Each of a pool robot's two pumps is an open propeller under the top deck. A part below the deck must surround it, lead its water to the outlet and keep children's fingers out.

Heights are below the foot of the deck's outlet collar:
- Collar: wall 2 mm. Its opening is one end of a 72 × 246 mm rounded rectangle (32 mm corners), cut off by a 52 mm radius round the rectangle's centre.
- Propeller: 59 mm diameter, axis 83.5 mm from that centre, from 12 to 28 mm down, 3,500 rpm.
- Water comes in from all round over a flat cover 52.5 mm down.
- Guard pins stand on that cover on the side toward the debris space, outside a radius of 33.5 mm; their tips are 30 mm down.
- No gap above the propeller wider than 5 mm.
- Permanently joined to the collar, which is moulded in ASA.
- Chlorine, salt, sunlight through the outlet.
- 10,000 a year.

The joint to an ASA collar decides the material: ASA welds to itself and stands sunlight. Injection moulding makes tube, flange and guard in one piece.

The bore is 62 mm, about 1.7 mm clear of the propeller all round. It flares at the lower rim to lead the water in. The tube ends 32 mm below the collar. That leaves a 20.5 mm gap over the cover, an inlet of π × 62 × 20.5 = 4,000 mm² against the duct's 3,000 mm². The rim hangs 2 mm below the pins' tips, so no finger passes over them.

A 2 mm flange follows the outlet's shape. Its raised edge fits round the collar with 0.15 mm of play and locates it for welding.

Eleven bars at 5.4 mm pitch cross the bore, with slots of about 4 mm. Two cross-bars brace them. They lie 8 mm above the propeller.

The model, in CadQuery:

```python
"""Pump duct. Z runs up, and the foot of the deck's collar lies at z = 235; x = y = 0 is the centre of the outlet's rounded rectangle."""

import math
import cadquery as cq

draft = 1
grille_size = (72, 246)
grille_corner = 32
pad_r = 52
collar_z = 235
pump_y, duct_d, duct_z, guard_pitch = 83.5, 62, 203, 5.4


def turned(profile):
    """A half section (r, z), revolved about the pump's axis."""
    return cq.Workplane("XZ", origin=(0, pump_y, 0)).polyline(profile).close().revolve(360, (0, 0, 0), (0, 1, 0))


def grille_outline(z, by):
    """One outlet, about the rounded rectangle's centre, grown by a margin and drawn at z."""
    x, y = grille_size[0] / 2 + by, grille_size[1] / 2 + by
    corner, pad, tip = grille_corner + by, pad_r - by, 1.5 + by
    # Centre of the rounded tip between the side and the pad, and where the tip meets the pad
    tip_x = x - tip
    tip_y = math.sqrt((pad + tip) ** 2 - tip_x**2)
    pad_x, pad_y = tip_x * pad / (pad + tip), tip_y * pad / (pad + tip)
    return (
        cq.Workplane("XY", origin=(0, 0, z))
        .moveTo(x, tip_y)
        .lineTo(x, y - corner)
        .tangentArcPoint((x - corner, y), relative=False)
        .lineTo(corner - x, y)
        .tangentArcPoint((-x, y - corner), relative=False)
        .lineTo(-x, tip_y)
        .tangentArcPoint((-pad_x, pad_y), relative=False)
        .threePointArc((0, pad), (pad_x, pad_y))
        .tangentArcPoint((x, tip_y), relative=False)
        .close()
    )


guard_z = collar_z - 4

r, top = duct_d / 2, collar_z - 2
duct = (
    grille_outline(top, 3.6)
    .extrude(collar_z + 1.5 - top, taper=-draft)
    .cut(grille_outline(collar_z, 2.15).extrude(2))
    .union(turned([(0, duct_z), (r + 1.9, duct_z), (r + 2.3, top + 1), (0, top + 1)]))
    .cut(turned([(0, duct_z - 1), (r + 1, duct_z - 1), (r + 0.3, duct_z + 2), (r, guard_z), (r + 0.1, collar_z + 1), (0, collar_z + 1)]))
)

# Cross-braced bars, whose 4 mm slots keep a child's finger from the impeller
guard_plane = cq.Workplane("XY", origin=(0, pump_y, guard_z))
bar_h = collar_z - 0.2 - guard_z
bars = guard_plane.rarray(1, guard_pitch, 1, 11).rect(duct_d + 4, 1.6).extrude(bar_h, taper=1.5)
braces = guard_plane.rarray(2 * r / 3, 1, 2, 1).rect(1.6, duct_d + 4).extrude(bar_h, taper=1.5)
guard = bars.union(braces).intersect(
    cq.Workplane("XY", origin=(0, pump_y, duct_z)).circle(r + 1).extrude(collar_z - duct_z)
)

result = duct.union(guard)
```
